A drone's satellite antenna stands on a short mast on the tail, where the plastic skin is only 0.85 mm thick and curved both ways. We need a piece behind the skin that backs it up. 60 a year.

- Lies against the skin's inner face (surface supplied), with 0.1 mm for glue.
- Datum: the mast's axis at the skin, y towards the tail, places seen from above. The mast is upright, but the skin under it falls towards the tail at about 35°; its screws go in square to the skin. The mast's foot is about 33 mm across outside.
- Two 2.9 × 9.5 mm tapping screws pass from inside into the mast at x = ±10.5; a cable needs a 12 mm hole on the axis.
- A 12 mm push-button switch sits at (-36, -4), square to the skin there, in a 12.2 mm hole. Its nut is 14 mm across flats and needs a flat seat.
- Load: a hand knocking the antenna, whose top is about 105 mm above the skin.

A knock on the antenna levers on two screws only 21 mm apart, and a 0.85 mm skin would dent round them. The pad spreads that moment over an ellipse of 72 × 60 mm, wider than the mast's foot on every side.

It has to follow a double-curved surface closely enough to bond, and only 60 are needed, so it is printed in tough resin directly to the skin's shape. It is 2 mm thick. With skin and glue the screws pass 2.95 mm, which leaves about 6.5 mm of thread in the mast.

The switch lies near the ellipse's edge, so a round lobe 24.4 mm across is added there. A nut would rock on the curved back, so the lobe carries a flat boss 18.2 mm across, parallel to the skin's tangent and 4 mm below its outer face. The nut's corners, about 16 mm across, fit on it. Every hole is square to the skin at its own place.

The model, in build123d:

```python
"""Mast pad, drawn where it sits in the drone: z is up from the seam of the body's two halves, and the mast's axis is at x = 0, y = 266, where the skin is at about z = 65."""

import functools
import math
from build123d import *

SHEET = 1.21
RING_T = 1.52
M3_CLEAR = 3.4
SKIN = 0.85
DRAFT = 4
HULL = [(-355, 8, 6, 4, 4, 4, 1, 5, 5, -5),
        (-353, 34, 28, 14, 18, 16, 3, 22, 21, -19),
        (-332, 68, 62, 27, 42, 31, 6, 41, 46, -36),
        (-290, 100, 91, 39, 57, 45, 9, 61, 72, -54),
        (-232, 136, 118, 57, 72, 62, 13, 86, 102, -76),
        (-165, 165, 138, 74, 90, 79, 16, 108, 134, None),
        (-108, 178, 149, 82, 103, 86, 16, 116, 154, None),
        (-35, 183, 156, 87, 113, 90, 16, 121, 158, None),
        (35, 183, 158, 88, 117, 90, 16, 122, 158, None),
        (104, 181, 156, 86, 116, 88, 16, 118, 156, None),
        (160, 174, 149, 81, 110, 83, 15, 110, 144, None),
        (225, 158, 133, 68, 97, 71, 12, 92, 120, -78),
        (278, 124, 102, 46, 72, 48, 7, 60, 86, -48),
        (306, 56, 44, 20, 30, 21, 3, 27, 38, -23),
        (309, 10, 8, 4, 5, 4, 1, 5, 7, -5)]
MAST_Y = 266
MAST_HOLE = 12
MAST_SCREWS = [(-10.5, MAST_Y), (10.5, MAST_Y)]
MAST_PAD, MAST_PAD_T = (72, 60), 2  # backs the skin against a knock on the antenna
ARMING_SWITCH_AT, ARMING_SWITCH_HOLE, ARMING_SWITCH_PANEL = (-36, 262), 12.2, 4  # on the tail, beside the mast and on its pad
TAIL_HOLES = [([(0, MAST_Y)], MAST_HOLE), (MAST_SCREWS, M3_CLEAR), ([ARMING_SWITCH_AT], ARMING_SWITCH_HOLE)]
BRACKET_HALF = 55
POST_L = 40
RING_Z = -BRACKET_HALF - RING_T
FLOOR_Z = RING_Z - POST_L
BELLY = FLOOR_Z - SHEET - SKIN
UP = (Align.CENTER, Align.CENTER, Align.MIN)


def curve(points, t):
    """The point at t on the cubic B-spline of these control points; t runs from 0 at the first to len(points) - 1 at the last."""
    p = [points[0] * 2 - points[1], *points, points[-1] * 2 - points[-2]]
    k = min(int(t), len(points) - 2)
    s = t - k
    return (p[k] * (1 - s) ** 3 + p[k + 1] * (3 * s ** 3 - 6 * s * s + 4) + p[k + 2] * (3 * s * (1 + s - s * s) + 1) + p[k + 3] * s ** 3) / 6


def arch_through(net, v, steps, out):
    """The section at v through a control net, moved outward by out, with both ends on z = 0."""
    here, ahead = ([curve(list(column), t) for column in zip(*net)] for t in (v, v + 0.001))
    row = []
    for u in (k / steps for k in range(steps * (len(here) - 1) + 1)):
        p = curve(here, u)
        row.append(p + (curve(ahead, u) - p).cross(curve(here, u + 0.001) - p).normalized() * out)
    return [Vector(p.X, p.Y, 0) if k in (0, len(row) - 1) else p for k, p in enumerate(row)]


def lofted(rows):
    """The solid under a loft through arches that stand on z = 0; the first and the last arch are flat."""
    top = Shell.make_loft([Wire(Edge.make_spline(row, parameters=list(range(len(row))))) for row in rows]).face()
    ends = [e for e in top.edges() if abs((e @ 0.5).Z) > 0.5]
    sills = [Edge.make_line(e @ 0, e @ 1) for e in ends]
    floor = Face(Wire([e for e in top.edges() if e not in ends] + sills))
    return Solid(Shell([top, floor, *(Face(Wire(pair)) for pair in zip(ends, sills))])).fix()


@functools.cache
def hull(side, out):
    """The upper (side 1) or lower (side -1) half of the drone's body without its arms, grown by out."""
    lean, net = math.tan(math.radians(DRAFT)), []
    for y, wide, sx, sz, fx, fz, riser, crown, chine, keel in HULL:
        if side > 0:
            camber = crown - fz - riser
            half = [(wide, 0), (wide - sz / 2 * lean, sz / 4), (sx + (wide - sx) * 0.35, sz * 0.8), (sx, sz), (sx - (sx - fx) * 0.3, sz + (fz - sz) * 0.6),
                    (fx + riser * 0.3, fz), (fx, fz + riser * 0.1), (fx - riser * 0.7, fz + riser), (fx - riser * 1.6, crown - camber * 0.75),
                    (fx * 0.45, crown - camber * 0.15), (0, crown)]
        else:
            keel = keel or BELLY
            half = [(wide, 0), (wide + keel / 4 * lean, keel / 4), (chine + (wide - chine) * 0.45, keel * 0.7), (chine, keel), (chine * 0.82, keel), (chine / 2, keel), (0, keel)]
        net.append([Vector(x * way * side, y, z) for way, points in ((1, half), (-1, half[-2::-1])) for x, z in points])
    rows = [arch_through(net, v / 2, 2, out) for v in range(2 * len(net) - 1)]
    for k, way in ((0, -1), (-1, 1)):
        rows[k] = [Vector(p.X, HULL[k][0] + way * (out - abs(p.Z) * lean * 3), p.Z) for p in rows[k]]
    return lofted(rows)


@functools.cache
def outer_face(side):
    return hull(side, 0).faces().sort_by(SortBy.AREA)[-1]


@functools.cache
def on_back(x, y, out=0):
    """The plane that touches the body's back over (x, y), lifted by out."""
    point, _ = outer_face(1).find_intersection_points(Axis((x, y, 0), (0, 0, 1)))[0]
    normal = outer_face(1).normal_at(point)
    return Plane(point + normal * out, x_dir=Vector(0, 1, 0).cross(normal), z_dir=normal)


def layer(plan, inner, outer):
    """What lies over a plan between two offsets of the body's back."""
    with BuildPart(mode=Mode.PRIVATE) as skin:
        extrude(plan.moved(Pos(0, 0, 30)), amount=170, dir=(0, 0, 1))
        add(hull(1, outer), mode=Mode.INTERSECT)
        add(hull(1, inner), mode=Mode.SUBTRACT)
    return skin.part


with BuildSketch() as plan:
    with Locations((0, MAST_Y)):
        Ellipse(MAST_PAD[0] / 2, MAST_PAD[1] / 2)
    with Locations(ARMING_SWITCH_AT):
        Circle(ARMING_SWITCH_HOLE)
skin = layer(plan.sketch, -SKIN - 0.1 - MAST_PAD_T, -SKIN - 0.1)
with BuildPart() as pad:
    add(skin)
    with Locations(on_back(*ARMING_SWITCH_AT, -ARMING_SWITCH_PANEL)):  # a flat seat for the switch's nut
        Cylinder(ARMING_SWITCH_HOLE / 2 + 3, MAST_PAD_T, align=UP)
    for spots, d in TAIL_HOLES:
        with Locations(*[on_back(*spot) for spot in spots]):
            Cylinder(d / 2, 14, mode=Mode.SUBTRACT)

result = pad.part
```
